In the rear axle of a 900 kg electric chassis, one shaft on each side drives the wheel and also carries it. Distances run outward from the vehicle's middle. A differential gear has a 22-tooth spline of module 1 in its bore at 12.5 to 33 mm, behind a case bore of 26 mm. An oil seal for 36 mm runs near 565 mm, and a ball bearing of 30 × 62 × 16 mm sits at 573 to 589 mm. The wheel hub reaches from there to 642 mm. The tube round the shaft has a 46 mm bore. The drive's holding brake can put 207 N·m through each shaft, and a sharp bend loads it at the bearing with about 350 N·m. That makes 400 shafts a year.

Bending at the bearing sets the outer end: 350 N·m on 30 mm gives 132 MPa, reversed at every turn of the wheel. I use heat-treated 42CrMo4 bar, turned between chuck and centre, with both splines hobbed.

A 36 mm collar carries the seal and stops the bearing. The 30 mm seat runs on past the bearing to 608 mm, so the hub's tight fit takes the wheel's bending. Only then comes a 27-tooth spline for torque, behind a relief with 3 mm round ends that lets the hob run out without a sharp notch. An M16 end takes the nut.

Inboard, the shaft steps down to 25 mm to pass the 26 mm bore. The neck behind the inner spline is the thinnest place in torsion: 207 N·m on 19.4 mm gives 144 MPa.

Three corners that carry bending or torque have radii, since fatigue cracks start at sharp ones. At 573 mm, where the collar meets the bearing's seat and the bending is highest, a crack could cost the wheel, and a sharp corner would raise the 132 MPa three times or more. A radius of 0.8 mm holds that to about 2.3 times, or 300 MPa, and clears the bearing's own 1 mm corner. At 43 mm, where the neck meets the 25 mm part, the radius is 2 mm, and at 64 mm, where that part meets the 30 mm one, it is 1.5 mm.

CAD program (CadQuery, mm):

```python
"""Half shaft."""

import math
import cadquery as cq

SIDES = (-1, 1)
HUB_X = 642
WHEEL_BEARING_X = 573
WHEEL_BEARING = 6206
AXLE_SPLINE = 22
HUB_SPLINE = 27
BEARINGS = {6206: (30, 62, 16, 40.4)}
SEAT = 0.01


def polar(radius, degrees):
    return (radius * math.cos(math.radians(degrees)), radius * math.sin(math.radians(degrees)))


def gear_radii(module, teeth):
    """Root, pitch and tip radius."""
    pitch = module * teeth / 2
    return pitch - 1.25 * module, pitch, pitch + module


def flank(module, teeth, backlash, count=5):
    """(radius, degrees from the tooth's middle) from root to tip of a 20 degree involute tooth."""
    root, pitch, tip = gear_radii(module, teeth)
    pressure = math.radians(20)
    base = pitch * math.cos(pressure)
    half = math.pi / 2 / teeth - backlash / 2 / pitch + math.tan(pressure) - pressure
    radii = [max(root, base) + (tip - max(root, base)) * (k / (count - 1)) ** 1.5 for k in range(count)]
    points = [(r, math.degrees(half - math.tan(a := math.acos(min(1, base / r))) + a)) for r in radii]
    return ([(root, points[0][1])] if root < base else []) + points


def gear_outline(module, teeth, z, backlash):
    """Involute teeth, the first one centred on +x."""
    points, step = flank(module, teeth, backlash), 360 / teeth
    (root, root_angle), tip = points[0], points[-1][0]
    outline = cq.Workplane("XY", origin=(0, 0, z)).moveTo(*polar(root, -root_angle))
    for k in range(teeth):
        rising, falling = ([polar(r, k * step + s * a) for r, a in points] for s in SIDES)
        outline = (
            outline.spline(rising[1:], includeCurrent=True)
            .threePointArc(polar(tip, k * step), falling[-1])
            .spline(falling[-2::-1], includeCurrent=True)
            .threePointArc(polar(root, (k + 0.5) * step), polar(root, (k + 1) * step - root_angle))
        )
    return outline.close()


HALF_SHAFT_D, COLLAR_D, INNER_SPLINE, OUTER_SPLINE = 30, 36, (11, 33), (619, HUB_X - 2)
HALF_SHAFT_END = HUB_X + 29
RELIEF, RELIEF_R = (608, 622), 3  # for the hob, with round ends; the hub's tight seat lies inboard of it and takes the wheel's bending
CORNER_RADII = ((WHEEL_BEARING_X, 0.8), (INNER_SPLINE[1] + 10, 2), (64, 1.5))  # z and radius of the inside corners under bending or torque; the first clears the bearing's own corner of 1
EDGE = 0.5  # chamfer of the outside corners

(start, end), neck, seat = INNER_SPLINE, AXLE_SPLINE - 2.6, BEARINGS[WHEEL_BEARING][0] + SEAT
# (diameter, z) corners
inboard = [(0, start), (neck, start), (neck, end + 10), (25, end + 10), (25, 64), (HALF_SHAFT_D, 64), (HALF_SHAFT_D, WHEEL_BEARING_X - 40), (COLLAR_D, WHEEL_BEARING_X - 20)]
outboard = [(COLLAR_D, WHEEL_BEARING_X), (seat, WHEEL_BEARING_X), (seat, RELIEF[0] + RELIEF_R), (HUB_SPLINE - 2.6, RELIEF[0] + RELIEF_R), (HUB_SPLINE - 2.6, OUTER_SPLINE[1])]
stub = [(16, OUTER_SPLINE[1]), (16, HALF_SHAFT_END), (0, HALF_SHAFT_END)]

shaft = (
    cq.Workplane("XZ")
    .polyline([(d / 2, z) for d, z in inboard + outboard + stub])
    .close()
    .revolve(360, (0, 0, 0), (0, 1, 0))
    .faces(">Z")
    .edges()
    .chamfer(EDGE)
)


def circles(body, z):
    """The circular edges at z, smallest first."""
    return body.edges("%CIRCLE").filter(lambda e: abs(e.Center().z - z) < 0.01).sort(lambda e: e.radius())


for z, radius in CORNER_RADII:  # an inside corner is the smallest circle at its z, the outside corner the largest
    shaft = circles(shaft, z)[-1].chamfer(EDGE)
    shaft = circles(shaft, z)[0].fillet(radius)

for teeth, (low, high) in ((AXLE_SPLINE, INNER_SPLINE), (HUB_SPLINE, OUTER_SPLINE)):
    shaft = shaft.union(gear_outline(1, teeth, low, backlash=0.04).extrude(high - low))

middle = (HUB_SPLINE - 2.6) / 2 + RELIEF_R
relief = (
    cq.Workplane("XZ")
    .moveTo(middle, sum(RELIEF) / 2)
    .slot2D(RELIEF[1] - RELIEF[0], 2 * RELIEF_R, 90)
    .revolve(360, (0, 0, 0), (0, 1, 0))
)

result = shaft.cut(relief)
```
